- Lets dirty water up into a pool robot's filter basket, and keeps the dirt in when the pump stops.
- 40,000 a year.
- Datum: centre of the inlet's flat top, 37 × 149 mm and 2 mm thick.
- Opening: 23 × 136 mm, its middle 4 mm off the datum, toward +x.
- Three holes, 3.5 mm across, at x −11.5 and y −50, 0 and 50.
- Basket round it: 71 × 224 mm inside.
- Flow: at least 7.5 m³/h upward through each inlet, carrying leaves and sand.
- It must open with the flow and close by itself.
- Chlorinated water, 5 to 40 °C.
- Replaceable without tools.

A hinge with a pin would jam with sand, so the flap is its own hinge: a flat sheet of TPE, 1.5 mm thick, held along one edge. In water it weighs almost nothing, so it is the sheet's own spring that brings it back, and dirt lying on it helps.

At 7.5 m³/h the water passes the opening at 0.67 m/s. That is about 220 Pa, or 0.7 N over the opening, to bend the flap up.

It measures 37 × 144 mm and so overlaps the opening by 3 mm at the free edge and 4 at the ends. The wide side, with three studs, lies on the inlet's top.

The studs are moulded on, 3.4 mm thick with 4.8 mm barbs. They are pulled through the holes by hand, and are soft enough to strip out of a plain two-part mould.

Fingers would get no hold on a bare stud: its tip enters the hole by only 0.9 mm before the barb's cone jams, and the inlet's top is 2 mm thick. Pushing from above only squashes the soft stud. So each stud has a tail on its tip, 12 mm long and 2.4 mm thick, tapered to 2.2 so that it leaves the mould easily. About 11 mm of it stand out below to pull by, and it can stay on, as it hangs beside the opening.

The part in CadQuery (millimetres):

```python
"""Intake flap, drawn upside down: z = 0 lies on the inlet's top, and +Z points down into the inlet."""

import cadquery as cq

STUD_D, STUD_BARB, FLAP = 3.4, 4.8, 1.5  # the studs, their barbs and the sheet's thickness
STUD_TAIL = (2.4, 2.2, 12)  # to pull each stud through by: its thickness at the root and at the end, and its length
BASKET_WALL = 2
FLAP_STUDS = [(-11.5, y) for y in (-50, 0, 50)]

INTAKE_FLAP = (37, 144, 6)
length, width, radius = INTAKE_FLAP
studs = FLAP_STUDS
wall = BASKET_WALL

rubber = cq.Workplane("XY").rect(length, width).extrude(-FLAP).edges("|Z").fillet(radius)

root, tip, tail = STUD_TAIL
stud = (
    cq.Workplane("XZ")
    .polyline([(0, 0), (STUD_D / 2, 0), (STUD_D / 2, wall), (STUD_BARB / 2, wall), (STUD_BARB / 2, wall + 0.6), (root / 2, wall + 2.6),
               (tip / 2, wall + 2.6 + tail), (0, wall + 2.6 + tail)])
    .close()
    .revolve(360, (0, 0, 0), (0, 1, 0))
)
for x, y in studs:
    rubber = rubber.union(stud.translate((x, y, 0)))

result = rubber
```
